One delimbing knife of a harvester head swings on a fixed 35 mm pin; this part joins the knife to the two ears its cylinder pushes, and turns on the pin. Distances run along the pin from the face of a frame plate. The ears lie at 29 to 41 mm and 83 to 95 mm, the knife's hub at 125 to 167 mm, and the flange of the next bearing at 192 mm. Ears and hub have 60.4 mm holes. Two bronze bushes carry the part: 41 mm outside, 36 mm long, with flanges 2 mm thick. The cylinder's torque is up to 2.4 kNm, and a branch can push the knife 16 kN along the pin, at up to 390 mm from it. Grease must keep out mud and resin. One is needed per head, 60 a year.

Torque enters at the ears and leaves at the knife, so the piece is a tube that both are welded onto. S355 hollow bar of 60 mm fits their holes with 0.4 mm to spare.

Of the 192 mm, the bush flanges take 4 mm. A tube of 186.5 mm then leaves 0.5 mm of play at the frame plate and 1 mm at the neighbouring flange. The 16 kN thrust goes through those flanges.

The seats are 41 mm across and 38 mm deep, bored after welding so that they stay in line. Between them the bore is 40 mm and holds grease. In that section the torque gives 2.4 kNm / 34,000 mm³ = 71 MPa.

The branch's push bends the tube more than that. At the blade's tip it makes 16 kN × 0.39 m = 6.2 kNm, which the bushes, 150 mm apart between their middles, take with 41 kN each. At the near edge of the knife's hub, 104 mm from the middle of the first bush, that leaves 4.3 kNm / 17,000 mm³ = 253 MPa. With the torque it comes to about 280 MPa, and S355 yields at 355 MPa, so the tube holds. How often a branch pushes that hard is not known, so the hub's weld is the place to watch for fatigue cracks.

The M6 grease hole is 107 mm from the end at the frame plate. That puts it in the gap between the second ear and the knife's hub, where a nipple has room.

The part in build123d (millimetres):

```python
"""Near knife tube. z = 0 is its end at the frame plate, 2.5 mm from the plate's face; z runs along the pin, away from the plate."""

from build123d import *

X = Vector(1, 0, 0)
Z = Vector(0, 0, 1)
BASE = (Align.CENTER, Align.CENTER, Align.MIN)
TOP = (Align.CENTER, Align.CENTER, Align.MAX)


def bore(d, depth, at, way):
    """A hole into the part from the point at, against the face's normal way."""
    with Locations(Plane(at, z_dir=way)):
        Cylinder(d / 2, depth, align=TOP, mode=Mode.SUBTRACT)


PLAY = 1  # on each side of a cylinder's eye, between its two ears
EAR_T = 12
SHORT_EYE = 40
LONG_EYE = 74
TIE_EYE = 30
SHORT_GAP, LONG_GAP, TIE_GAP = (width + 2 * PLAY for width in (SHORT_EYE, LONG_EYE, TIE_EYE))
NIPPLE = 6  # DIN 71412 grease nipple, M6
KNIFE_PIN, ARM_PIN, TILT_PIN = 35, 40, 50
BUSH_WALL = 3
BUSH_L = 36
BUSH_FLANGE = 2
TUBE_D, ARM_TUBE_D, TILT_TUBE_D = 60, 64, 76
TUBE_END = BUSH_FLANGE + 0.5  # from a frame plate to the tube's end
FRONT_X, FRONT_T = -520, 15
FORE_X, AFT_X, CROSS_T = -250, 130, 20
END_X, END_T = 420, 12
FRONT_IN, FORE_IN, AFT_OUT, END_OUT = FRONT_X + FRONT_T, FORE_X + CROSS_T, AFT_X + CROSS_T, END_X + END_T
LEG_Y = 238
TILT_TUBE_Y = (120, LEG_Y - TUBE_END)
SHEAR_X = 394
SHEAR_IN = SHEAR_X - LONG_GAP / 2 - EAR_T
SHEAR_BOSS_D = 70
SHEAR_OUT = 480
PIVOT_PAD = (76, 12)
SHEAR_BUSH_L = 44
GREASE_WAYS = (8, 22)
TUBES = {"Upper knife tube": (TUBE_D, KNIFE_PIN, FORE_X - FRONT_IN - 2 * TUBE_END), "Roller arm tube": (ARM_TUBE_D, ARM_PIN, AFT_X - FORE_IN - 2 * TUBE_END),
         "Near knife tube": (TUBE_D, KNIFE_PIN, SHEAR_IN - AFT_OUT - 3 * TUBE_END), "Far knife tube": (TUBE_D, KNIFE_PIN, END_X - AFT_OUT - 2 * TUBE_END),
         "Shear hub": (TUBE_D, KNIFE_PIN, END_X - PIVOT_PAD[1] - SHEAR_IN - TUBE_END), "Shear boss": (SHEAR_BOSS_D, KNIFE_PIN, SHEAR_OUT - END_OUT - TUBE_END),
         "Tilt bearing tube": (TILT_TUBE_D, TILT_PIN, TILT_TUBE_Y[1] - TILT_TUBE_Y[0])}
BUSHES = {"Knife bush": (KNIFE_PIN, BUSH_L), "Arm bush": (ARM_PIN, BUSH_L + 8), "Tilt bush": (TILT_PIN, BUSH_L + 8), "Shear bush": (KNIFE_PIN, SHEAR_BUSH_L)}


def bush_of(tube):
    return "Shear bush" if tube.startswith("Shear") else {KNIFE_PIN: "Knife bush", ARM_PIN: "Arm bush", TILT_PIN: "Tilt bush"}[TUBES[tube][1]]


GREASED = {"Upper knife tube": 55, "Roller arm tube": 160, "Near knife tube": 107, "Far knife tube": 215, "Tilt bearing tube": 60,
           "Shear hub": GREASE_WAYS[1], "Shear boss": TUBES["Shear boss"][2] - GREASE_WAYS[0]}
name = "Near knife tube"

d, pin, length = TUBES[name]
seat = BUSHES[bush_of(name)][1] + 2
with BuildPart() as tube:
    Cylinder(d / 2, length, align=BASE)
    Cylinder(pin / 2 + BUSH_WALL - 0.5, length, align=BASE, mode=Mode.SUBTRACT)
    bore(pin + 2 * BUSH_WALL, seat, (0, 0, 0), -Z)
    bore(pin + 2 * BUSH_WALL, seat, (0, 0, length), Z)
    chamfer(tube.edges().filter_by(GeomType.CIRCLE).filter_by(lambda e: e.radius > d / 2 - 0.1), 1)
    bore(NIPPLE, d / 2, (d / 2, 0, GREASED[name]), X)

result = tube.part
```
